A slide advances a lead-frame strip by 14 mm at each press stroke. The cam that moves it turns once a stroke on an upright shaft. Heights are in mm above the press bed.
- Motion: forward 14 from 50 degrees before the crank's top centre to 50 after it, back between 130 and 230, at rest in between. Smooth, at up to 100 rpm, 6,000 hours a year.
- Follower: hardened roller, 16 in diameter, between heights 18 and 29. Its axis lies 40 from the shaft's at mid-stroke.
- The slide weighs about 2.5 kg. Springs hold the roller on the cam with 28 to 44 N.
- Shaft: 20 in diameter, ending at height 28, with a flat 1 deep over its top 32. At the crank's top centre the flat faces square to the feed and is turning away from the roller, which lies ahead of the shaft.
- Two 12 mm bars at height 16 pass the shaft, 48 from its axis on either side. The slide's underside is at 30.
- 80 cams a year.

The guide bars limit the cam's size: their near sides are 42 mm from the shaft. With radii of 25 and 39 mm the track gives the 14 mm stroke and clears them by 3.

Between the two radii the roller moves harmonically over 100 degrees, with 80 degrees of rest at each end. The steepest slope is 12.6 mm per radian at a 40 mm reach, a pressure angle of about 17 degrees. At 100 rpm the slide accelerates at 2.5 m/s², which takes 6.2 N for 2.5 kg. The springs' 28 N keep the roller on the track.

A hub 14 mm high and 32 in diameter lifts the 10 mm thick track to the roller's level. An M5 set screw in it bears on the shaft's flat and times the cam.

The roller passes millions of times a year, so the cam is case-hardened 16MnCr5. The hub is turned and the track milled; after hardening the bore is ground and the track skimmed by wire, which removes the distortion.

The model, in FreeCAD:

```python
"""Feed cam. The hub's underside lies on z = 0, 4 above the press bed; at top centre the roller is toward +x and the shaft's flat faces +y."""

import math

import FreeCAD as App
import Part
from FreeCAD import Vector

CENTRE = [(0, 0)]
INDEX = 14
STUB_D = 20
ROLLER_D = 16
FEED_CAM_R, FEED_ANGLE = 32, 50  # mean radius; the feed takes this angle either side of top centre
FEED_CAM_HUB = 14
CAM_T = 10
CAM_SCREW_Z = 8


def bottom(z, points=CENTRE):
    return [(Vector(x, y, z), Vector(0, 0, 1)) for x, y in points]


def back(y, points=CENTRE):
    return [(Vector(x, y, z), Vector(0, -1, 0)) for x, z in points]


def turned(profile):
    """An outline of corners (diameter, z), revolved about an upright axis."""
    corners = [Vector(d / 2, 0, z) for d, z in profile]
    face = Part.Face(Part.makePolygon(corners + corners[:1]))
    return face.revolve(Vector(0, 0, 0), Vector(0, 0, 1), 360)


def bore(shape, places, d, depth):
    for point, direction in places:
        shape = shape.cut(Part.makeCylinder(d / 2, depth, point, direction))
    return shape


def ream(shape, places, d, depth):
    """Holes to H7."""
    return bore(shape, places, d, depth)


def tap_through(shape, places, m, depth):
    return bore(shape, places, m, depth)


def plate_cam(hub, stages):
    """A cam for a roller, on a hub. Stages are (angle, radius); between unlike radii the roller moves harmonically."""

    def flank(a0, r0, a1, r1, share):
        angle = math.radians(a0 + (a1 - a0) * share)
        reach = r0 + (r1 - r0) * (1 - math.cos(math.pi * share)) / 2 + ROLLER_D / 2
        lean = math.atan2((r1 - r0) * math.pi * math.sin(math.pi * share) / (2 * math.radians(a1 - a0)), reach)
        return Vector(
            reach * math.cos(angle) - ROLLER_D / 2 * math.cos(angle - lean),
            reach * math.sin(angle) - ROLLER_D / 2 * math.sin(angle - lean),
            hub,
        )

    edges = []
    for start, end in zip(stages, stages[1:] + [(stages[0][0] + 360, stages[0][1])]):
        if start[1] == end[1]:
            curve = Part.Arc(*[flank(*start, *end, k / 2) for k in range(3)])
        else:
            curve = Part.BSplineCurve()
            curve.interpolate([flank(*start, *end, k / 12) for k in range(13)])
        edges.append(curve.toShape())
    plate = Part.Face(Part.Wire(edges)).extrude(Vector(0, 0, CAM_T))
    shape = plate.fuse(turned([(0, 0), (26, 0), (32, 3), (32, hub), (0, hub)])).removeSplitter()
    shape = ream(shape, bottom(0), STUB_D, hub + CAM_T)
    return tap_through(shape, back(16, [(0, CAM_SCREW_Z)]), 5, 16)


near, far = FEED_CAM_R - INDEX / 2, FEED_CAM_R + INDEX / 2
cam = plate_cam(FEED_CAM_HUB, [(-FEED_ANGLE, far), (FEED_ANGLE, near), (180 - FEED_ANGLE, near), (180 + FEED_ANGLE, far)])

result = cam
Part.show(result)
```
